This is the front half of the dark collar that covers the top of a robot's thigh. Dimensions are from the hip pitch axis and the leg's middle plane.

It fixes to two thigh plates, whose outer faces lie 28 mm either side, by M3 threads 18 mm ahead and 67 mm down. A white cover continues below: their joint runs from 79 mm down in front to 106 mm at the sides. The common outer form has these half widths and front depths: 46 and 50 mm at 53 down, 57 and 60 at 82, 60 and 63 at 108. The rear half meets it in the plane of the axis.

Two drive drums, 88 mm across, lie directly above. The plates, whose front edges lie 30 mm ahead of the axis from 50 to 76 mm down, and a chain with fittings 15 mm wide and up to 42 mm ahead, pass down through the middle. Expect knocks; 200 a year.

Its form curves in every direction and has no common draw direction for the walls, bosses and top. For 200 a year I print it in PA12 powder, which takes knocks better than a brittle resin, and paint it.

The wall is 2.2 mm. The top is closed by a flat deck 54 mm below the axis, 10 mm clear of the drums. A stepped opening in that deck lets the working parts through: 33 mm wide out to 43 mm ahead for the chain, and 57 mm wide out to 33 mm ahead for the thigh plates.

Two 9.6 mm bosses run inward from the skin to the plates. The screw heads sink into them and bear on 3 mm of nylon, so the clamping force goes straight into the plate and doesn't bend the skin.

The side joint has a gap of 0.3 mm between the halves, so print error doesn't make them bind.

The part in CadQuery (millimetres):

```python
"""Collar front."""

import math
import cadquery as cq

CLEARANCE = {2.5: 2.9, 3: 3.4, 4: 4.5, 5: 5.5, 6: 6.6, 8: 9}
CAP_HEAD = {3: 5.5, 4: 7, 5: 8.5, 6: 10, 8: 13}
WEB = 5
NECK_X = 10.5
SPAR_X = (20, 28)
WALL, SEAM, BOSS_D, BOSS_FLOOR = 2.2, 0.3, 9.6, 3
THIGH_ROWS = [(53, 46, -50, 40), (64, 52, -58, 45), (82, 57, -66, 51), (108, 60, -71, 55), (158, 59, -69, 56), (212, 54, -63, 53), (262, 47, -56, 49), (306, 41, -50, 46)]
THIGH_VEE = 158
COLLAR_EDGE = (75, 106)
COLLAR_SCREW = (18, 67)
CHAIN_WAY = (86, 42)  # where the chain's turnbuckles pass the thigh's collar


def even(rows, count):
    """Rows at even steps, on curves that pass through the given ones and never overshoot them."""
    steps = [math.hypot(b[0] - a[0], max(abs(v - u) for u, v in zip(a[1:], b[1:]))) for a, b in zip(rows, rows[1:])]
    rates = [[(v - u) / h for u, v in zip(a, b)] for a, b, h in zip(rows, rows[1:], steps)]
    slopes = [rates[0], *([2 * p * q / (p + q) if p * q > 0 else 0 for p, q in zip(a, b)] for a, b in zip(rates, rates[1:])), rates[-1]]
    starts, out = [sum(steps[:k]) for k in range(len(rows))], []
    for i in range(count):
        s = i * starts[-1] / (count - 1)
        k = min(sum(start <= s for start in starts), len(steps)) - 1
        t, h = (s - starts[k]) / steps[k], steps[k]
        out.append([
            (1 + 2 * t) * (1 - t) ** 2 * a + t * (1 - t) ** 2 * h * p + t * t * (3 - 2 * t) * b + t * t * (t - 1) * h * q
            for a, b, p, q in zip(rows[k], rows[k + 1], slopes[k], slopes[k + 1])
        ])
    return out


def oval(z, w, y0, y1):
    """A closed section, w to each side and y0 to y1 deep."""
    turns = [(k + 0.5) * math.pi / 10 for k in range(20)]
    points = [cq.Vector(w * math.sin(t), (y0 + y1) / 2 + (y1 - y0) / 2 * math.cos(t), z) for t in turns]
    return cq.Wire.assembleEdges([cq.Edge.makeSpline(points, periodic=True, parameters=list(range(21)))])


def keel(z, w, y0, y1):
    """A thigh section: round behind, with a ridge in front."""
    half = [(0.45 * w, 0.87 * y0), (0.82 * w, 0.6 * y0), (w, 0.1 * y0), (0.92 * w, 0.45 * y1), (0.58 * w, 0.85 * y1)]
    points = [(0, y0), *half, (0, y1), *((-x, y) for x, y in reversed(half)), (0, y0)]
    return cq.Wire.assembleEdges([cq.Edge.makeSpline([cq.Vector(x, y, z) for x, y in points], parameters=list(range(len(points))))])


def inset(rows, wall):
    """The rows of the room inside a wall, which runs past the open ends."""
    inner = []
    for k, r in enumerate(rows):
        a, b = rows[max(k - 1, 0)], rows[min(k + 1, len(rows) - 1)]
        inner.append([r[0], *(r[i] + sign * wall * math.hypot(1, (b[i] - a[i]) / (b[0] - a[0])) for i, sign in ((1, -1), (2, 1), (3, -1)))])
    inner[0][0] -= 1
    inner[-1][0] += 1
    return inner


def thigh_skin(wall=0.0):
    """The thigh, with its ridge eased off above the vee."""
    rows = inset(THIGH_ROWS, wall) if wall else THIGH_ROWS
    skin = cq.Solid.makeLoft([keel(-r[0], *r[1:]) for r in even(rows, 14)])
    ridge = {r[0]: r[2] for r in THIGH_ROWS}[THIGH_VEE] + wall
    ease = [oval(-d, 85, y, 120) for d, y in ((THIGH_ROWS[0][0] - 10, ridge + 14), (THIGH_VEE + 170, ridge - 21))]
    return cq.Workplane(obj=skin).intersect(cq.Workplane(obj=cq.Solid.makeLoft(ease, True)))


top = THIGH_ROWS[0][0]
high, low = COLLAR_EDGE

# all before the side seam, from the deck down to the line where the black collar meets the white shell
zone = (
    cq.Workplane("YZ")
    .polyline([(-90, -top - 1), (-90, 12 - high), (-5, -low), (-SEAM / 2, -low), (-SEAM / 2, -top - 1)])
    .close()
    .extrude(200, both=True)
)
room = thigh_skin(WALL).intersect(
    cq.Workplane("XY", origin=(0, 0, -top - 1 - WALL)).rect(400, 400).extrude(-100)
)
body = thigh_skin().intersect(zone).cut(room)

# way for the thigh plates and the chain
deck = cq.Workplane("XY", origin=(0, 0, -top))
body = body.cut(deck.rect(2 * (NECK_X + WEB) + 2, CHAIN_WAY[0]).extrude(-CHAIN_WAY[1]))
body = body.cut(deck.rect(2 * SPAR_X[1] + 1, 66).extrude(-CHAIN_WAY[1]))

# screw bosses that rise from the spars to the skin, with their holes
y, z = -COLLAR_SCREW[0], -COLLAR_SCREW[1]
bosses = (
    cq.Workplane("YZ", origin=(SPAR_X[1], y, z))
    .circle(BOSS_D / 2)
    .extrude(90)
    .mirror("YZ", union=True)
    .intersect(thigh_skin(WALL / 2))
)
heads = (
    cq.Workplane("YZ", origin=(SPAR_X[1] + BOSS_FLOOR, y, z))
    .circle(CAP_HEAD[3] / 2 + 0.5)
    .extrude(90)
    .mirror("YZ", union=True)
)
screws = cq.Workplane("YZ", origin=(0, y, z)).circle(CLEARANCE[3] / 2).extrude(100, both=True)

result = body.union(bosses).cut(heads).cut(screws)
```
